Refrigerator shelves here are an 8 mm rod frame, 566 mm deep outside, with an 8 mm cross rod halfway back. All the rods lie in one plane. Design the thin members that run from front to back on top of them and carry the food. Nine go on each shelf, 31 mm apart, welded at the front, middle and back rods.

The frame rests on a support. For six of a cabinet's eight shelves this is a pair of level ledges, and the sill of the door opening is 10.5 mm above them. The other two lie on the cabinet's floor, which rises 1 in 50 from the middle to each side and from front to back; under the front end of their innermost wire it is 13.9 mm below the sill. A pan must slide off the shelf over the sill without catching. Nothing may stick out beyond the frame, because shelves are pulled out by hand.

A shelf carries 200 N, spread evenly. It is cold and damp, and the shelves are washed often. With eight shelves a cabinet and 80 cabinets a year, that makes 5,760 pieces.

Each piece is a straight length of 4 mm stainless 304 wire. It lies on 8 mm rods, so its top is 12 mm above the support, and pans clear the sill by 1.5 mm on the six ledge shelves. On the two floor shelves, with the frame flat on the floor, the front end of the innermost wire would be 1.9 mm below the sill, and a pan would catch there. The frame's designer is therefore asked for 4 mm feet under those two frames, at the corners and at the ends of the middle rod. They bring that wire 2.1 mm above the sill, and the wire itself stays the same on all eight shelves. The model below draws only the wire.

One wire carries 200 / 9 = 22 N over two spans of 279 mm. The bending moment over the middle rod is 0.040 × 279² / 8 = 390 Nmm, and the stress 390 / 6.3 = 62 MPa, well under the 210 MPa or so at which 304 yields.

The length is 562 mm. Each end stops 2 mm short of the frame's outer edge, so no tip sticks out, yet the wire still runs 2 mm past the crown of the end rod, where the resistance weld sits. Square cuts would leave sharp edges on top of the rod that a hand grips, so both ends are rounded to 0.5 mm before the wire is welded.

With 5,760 a year, the piece is kept to one cut from stock and the rounding of its ends, with no bends. The shelf is passivated after welding, to restore the surface at the joints.

The part in CadQuery (millimetres):

```python
"""Shelf wire, drawn standing on its front end: z runs along it to the back."""

import cadquery as cq

SHELF_D = 566
WIRE_D = 4
END_R = 0.5  # the ends lie where a hand grips the frame

d = WIRE_D
length = SHELF_D - WIRE_D

result = cq.Workplane("XY").circle(d / 2).extrude(length).edges("%CIRCLE").fillet(END_R)
```
